Between a reducer and a long cross shaft turns a jaw coupling, 55 mm in diameter, which fingers must not reach. Design the fixed enclosure round it. From the reducer's end face, the coupling fills 4 to 58 mm, and a standing guard tube, 50 mm outside, begins at 61 mm; the enclosure also holds up this end of the tube, about 7 N. It can seat on the reducer's round body, 58 mm in diameter. A gear stage starts 33 mm from the axis on one side, and a neck there comes within 12 mm of the end face. The shaft turns at up to 341 rev/min. Ten a year are needed.

One turned ring can bridge reducer and guard tube, so no bracket is needed. It is bored from thick 6061 tube, 90 mm long, and anodised.

The gear stage limits the radius to 33 mm, so the outside is 65 mm in diameter and passes with 0.5 mm to spare. The neck limits the overlap on the reducer to 12 mm; it is 11.

A 58.1 mm bore, 72 mm deep, slips over the reducer and clears the turning coupling by 1.5 mm all round and 3 mm at its end. The wall there is 3.45 mm. The last 18 mm are bored to 50.3 mm for the guard tube.

The load is tiny, so one M3 set screw at each seat is enough. With both loosened, the sleeve slides back along the guard tube and bares the coupling for service.

CAD program (build123d, mm):

```python
"""Coupling sleeve. Its end on the guard tube is z = 0, and z runs toward the reducer, whose end face lies at z = 79."""

from dataclasses import dataclass
from build123d import *

DOWN = (0, 0, -1)
PLUS_X = (1, 0, 0)
PLUS_Y = (0, 1, 0)
STANDING = (Align.CENTER, Align.CENTER, Align.MIN)
PITCH = {3: 0.5, 4: 0.7, 5: 0.8, 6: 1, 8: 1.25, 14: 1.5, 20: 1.5}  # M14 and M20 are fine threads
TAP_DRILL = {3: 2.5, 4: 3.3, 5: 4.2, 6: 5, 8: 6.8, 14: 12.5, 20: 18.5}
LEAD_IN = 0.5
HUB_L = 18
JAW_GAP = 18
COUPLING_L = 2 * HUB_L + JAW_GAP
SHAFT_GUARD_D = 50
SHAFT_GUARD_SEAT = SHAFT_GUARD_D + 0.3
REDUCER_D = 58
SLEEVE_D, SLEEVE_SEAT, SLEEVE_L, SLEEVE_LAP = 65, REDUCER_D + 0.1, 90, 11  # over the open coupling
SLEEVE_ROOM = SLEEVE_LAP + COUPLING_L + 7


@dataclass(frozen=True)
class Holes:
    """Like holes that enter at the given points. A blind thread is drilled three pitches deeper, a blind reamed hole 2."""
    d: float
    points: list
    depth: float
    way: tuple = DOWN
    tapped: bool = False
    blind: bool = False
    reamed: bool = False
    sink: tuple = None  # counterbore: diameter, depth
    cone: float = 0  # countersink
    slot: float = 0  # a slot's overall length, along x

    @property
    def drill(self):
        return TAP_DRILL[self.d] if self.tapped else round(self.d - 0.2, 1) if self.reamed else self.d

    @property
    def drill_depth(self):
        return self.depth + (0 if not self.blind else 3 * PITCH[self.d] if self.tapped else 2)


def tapped(d, points, depth, way=DOWN, blind=False):
    return Holes(d, points, depth, way, tapped=True, blind=blind)


def facing(point, way):
    return Plane(origin=point, z_dir=way).location


def cut_holes(*sets):
    """Cuts sets of holes in the part that is being built."""
    for holes in sets:
        if holes.slot:
            with BuildSketch(*[Plane(point, x_dir=PLUS_X, z_dir=holes.way) for point in holes.points]) as slots:
                SlotOverall(holes.slot, holes.d)
            extrude(slots.sketch, amount=holes.depth, dir=holes.way, mode=Mode.SUBTRACT)
            continue
        r = holes.d / 2
        outline = [(0, 0), (r, 0)]
        if holes.sink:
            outline = [(0, 0), (holes.sink[0] / 2, 0), (holes.sink[0] / 2, holes.sink[1]), (r, holes.sink[1])]
        if holes.cone:
            outline = [(0, 0), (holes.cone / 2, 0), (r, holes.cone / 2 - r)]
        outline.append((r, holes.depth))
        if holes.blind:
            core = holes.drill / 2
            outline += [(core, holes.depth), (core, holes.drill_depth), (0, holes.drill_depth)]
        else:
            outline.append((0, holes.depth))
        cutter = turned(outline)
        with Locations(*[facing(point, holes.way) for point in holes.points]):
            add(cutter, mode=Mode.SUBTRACT)


def turned(outline):
    """The solid that an outline of (radius, z) sweeps about z."""
    with BuildPart() as solid:
        with BuildSketch(Plane.XZ):
            with BuildLine():
                Polyline(*outline, close=True)
            make_face()
        revolve(axis=Axis.Z)
    return solid.part


SLEEVE_HOLES = [tapped(3, [(0, -SLEEVE_D / 2, z)], (SLEEVE_D - d) / 2, PLUS_Y)
                for z, d in ((SLEEVE_L - SLEEVE_LAP / 2, REDUCER_D), ((SLEEVE_L - SLEEVE_ROOM) / 2, SHAFT_GUARD_D))]

# Encloses the cross shaft's near coupling, and carries the shaft guard
with BuildPart() as sleeve:
    Cylinder(SLEEVE_D / 2, SLEEVE_L, align=STANDING)
    with Locations((0, 0, SLEEVE_L)):
        CounterBoreHole(SHAFT_GUARD_SEAT / 2, SLEEVE_SEAT / 2, SLEEVE_ROOM)
    chamfer(sleeve.faces().sort_by(Axis.Z)[0].edges() + sleeve.faces().sort_by(Axis.Z)[-1].edges(), LEAD_IN)
    cut_holes(*SLEEVE_HOLES)

result = sleeve.part
```
